- A user pinches a small handle between thumb and finger. This part joins the two finger pads through the handle and lets them spin together while the handle stays still.
- Handle: aluminium, 40 mm long, with a reamed 5 mm bore from end to end.
- Pads: 18 mm discs, 2.5 mm thick, one at each end, countersunk for M3 x 8 screws.
- The pads must never clamp the handle, however hard they are screwed on or pinched.
- Load: 64 N across the axis, shared by the pads; slow turning by hand, without oil.
- Quantity: one a year.

It must turn freely in a dry aluminium bore and take a thread at each end. Free-cutting brass C360 does both: it runs on aluminium without seizing, and it turns and taps cleanly from bar.

**Diameter 4.94 mm.** In a 5 mm bore this leaves 0.06 mm, enough to spin freely and too little to feel loose over 40 mm of length.

**Length 40.4 mm.** The pads tighten against the spindle's ends and not against the handle. That leaves 0.2 mm beside each pad, so neither screw torque nor a firm pinch can lock it.

**Ends.** Each is drilled 10 mm deep and tapped M3 for 7.5 mm. An M3 x 8 screw through a 2.5 mm pad uses 5.5 mm of that, so it cannot bottom. Small 0.3 mm chamfers ease it into the bore.

**Strength.** Each pad passes 32 N about 1.5 mm outside the bore. Even at the tapped end that is only about 5 MPa.

The model, in build123d:

```python
"""Pinch spindle."""

import math
from build123d import *

DRILL_POINT = math.tan(math.radians(31))
EDGE = 0.3
STUB_L = 40
PINCH_D, PINCH_PLAY, PINCH_TAP, PINCH_DRILL = 4.94, 0.2, 7.5, 10
BASE = (Align.CENTER, Align.CENTER, Align.MIN)


def facing(at, up):
    """A place whose z points along up."""
    return Plane(at, z_dir=up).location


def hole(place, d, depth, start=0, **more):
    """A drilled hole that begins start below place and runs along its -z."""
    plane = Plane(place * Pos(0, 0, -start))
    return dict(at=tuple(plane.origin), along=tuple(-plane.z_dir), d=d, depth=depth, **more)


def drill(holes):
    """Cuts holes, with the drill's point and any countersink or reamed size, in the piece being built."""
    for h in holes:
        r = h.get("ream", h["d"]) / 2
        with Locations(facing(h["at"], Vector(h["along"]))):
            Cylinder(r, h["depth"], align=BASE, mode=Mode.SUBTRACT)
            with Locations((0, 0, h["depth"])):
                Cone(r, 0, r * DRILL_POINT, align=BASE, mode=Mode.SUBTRACT)
            if "tap" in h:
                Cylinder(h["tap"] / 2, h["tap_depth"], align=BASE, mode=Mode.SUBTRACT)
            if "countersink" in h:
                Cone(h["countersink"] / 2, 0, h["countersink"] / 2, align=BASE, mode=Mode.SUBTRACT)


PINCH_L = STUB_L + 2 * PINCH_PLAY

with BuildPart() as spindle:
    Cylinder(PINCH_D / 2, PINCH_L, align=BASE)
    chamfer(spindle.edges().filter_by(GeomType.CIRCLE), EDGE)
    drill([hole(p, 2.5, PINCH_DRILL, tap=3, tap_depth=PINCH_TAP) for p in (Rot(180, 0, 0), Pos(0, 0, PINCH_L))])

result = spindle.part
```
